A glue valve of about 0.25 kg hangs from a slotted arc plate on a robot's tool, and this piece connects the two; 500 are wanted a year. Use the needle's tip as zero, y up the valve's axis and x across it. The valve's back is flat and 25 mm wide from y = 55 to 113, with two M4 × 30 screws at x = ±6, y = 86 that come through from the front and stand 8 mm out of its back. Above that a 30 mm wide cylinder, 0.2 mm further forward, runs up to y = 159, and its knob to 171. The arc plate lies directly behind the piece; two M5 screws come through its slot from the back at (−7.7, 166.7) and (12.2, 168.3) and stand 7.6 mm out of its face. The plate that carries the arc plate lies to the left in the same layer as the piece, and its rounded corner reaches x = −15 at y = 148. The hoses need a clip near the top, and the needle's end must stay in view.

Both neighbours are flat and their screws come from opposite sides, so one flat plate does the job. I cut it by laser from 8 mm 6061-T6, then drill and tap it in a jig and paint it.

The 8 mm comes from the screws: the M4 ones stand 8 mm out of the valve and the M5 ones 7.6 mm out of the arc plate, so both use all or almost all of the thickness and neither comes through. The M5 threads lie at the height of the valve's knob, but their screws are turned from the back, so the valve can stay on while the lean is set.

The lower part is a 26 mm strip that starts at y = 70, which leaves the needle and the nozzle in view. Above y = 152 it widens to 31 mm, to keep 3.3 mm of metal beside the outer M5 thread. Between y = 120 and 130 the left edge steps in by 2 mm, to pass the corner of the plate beside it with 2 mm to spare; from here the valve can lean further, but only 0.4° less. Two M4 threads near the top edge hold the hose clip. Plain holes couldn't hold it, since the arc plate covers them from behind and leaves no room for a nut. For the same reason the clip's screws may go in 8 mm at most. The corners are rounded to 5.5 mm, since people work next to it.

The model, in CadQuery:

```python
"""Valve holder."""

import cadquery as cq

TOOL_PLATE = 8
ARC_CENTRE = (22, -344)
ARC_R = 280
HOLDER_AT = 5.4
SLIDER_PITCH = 20
NEEDLE_TIP = (17, -230)
VALVE_TILT = 10
VALVE_SCREWS = [(-6, 86), (6, 86)]
HOLDER_STRIP, HOLDER_HEAD = (-15, 11, 70), (-13, 18, 152, 184)
CLIP_HOLES, CLIP_HOLE = [(-7, 178.5), (5, 178.5)], 4  # M4 threads for a hose clip

HOLDER_FRAME = cq.Location((*NEEDLE_TIP, 0), (0, 0, 1), -VALVE_TILT)


def on_arc(degrees):
    return cq.Location((*ARC_CENTRE, 0), (0, 0, 1), -degrees) * cq.Location((0, ARC_R, 0))


def slider_screws(degrees):
    return [
        on_arc(degrees) * cq.Location((side * SLIDER_PITCH / 2, -SLIDER_PITCH ** 2 / 8 / ARC_R, 0))
        for side in (-1, 1)
    ]


HOLDER_HOLES = [(HOLDER_FRAME.inverse * p).toTuple()[0][:2] for p in slider_screws(HOLDER_AT)]

(left, right, foot), (head_left, head_right, chin, top) = HOLDER_STRIP, HOLDER_HEAD
result = (
    cq.Workplane("XY")
    .polyline([
        (left, foot), (right, foot), (right, chin - 12), (head_right, chin),
        (head_right, top), (head_left, top), (head_left, chin - 22), (left, chin - 32),
    ])
    .close()
    .extrude(TOOL_PLATE)
    .edges("|Z")
    .fillet(5.5)
    .faces(">Z")
    .workplane(origin=(0, 0, 0))
    .pushPoints(HOLDER_HOLES)
    .hole(5)
    .pushPoints(VALVE_SCREWS)
    .hole(4)
    .pushPoints(CLIP_HOLES)
    .hole(CLIP_HOLE)
)
```
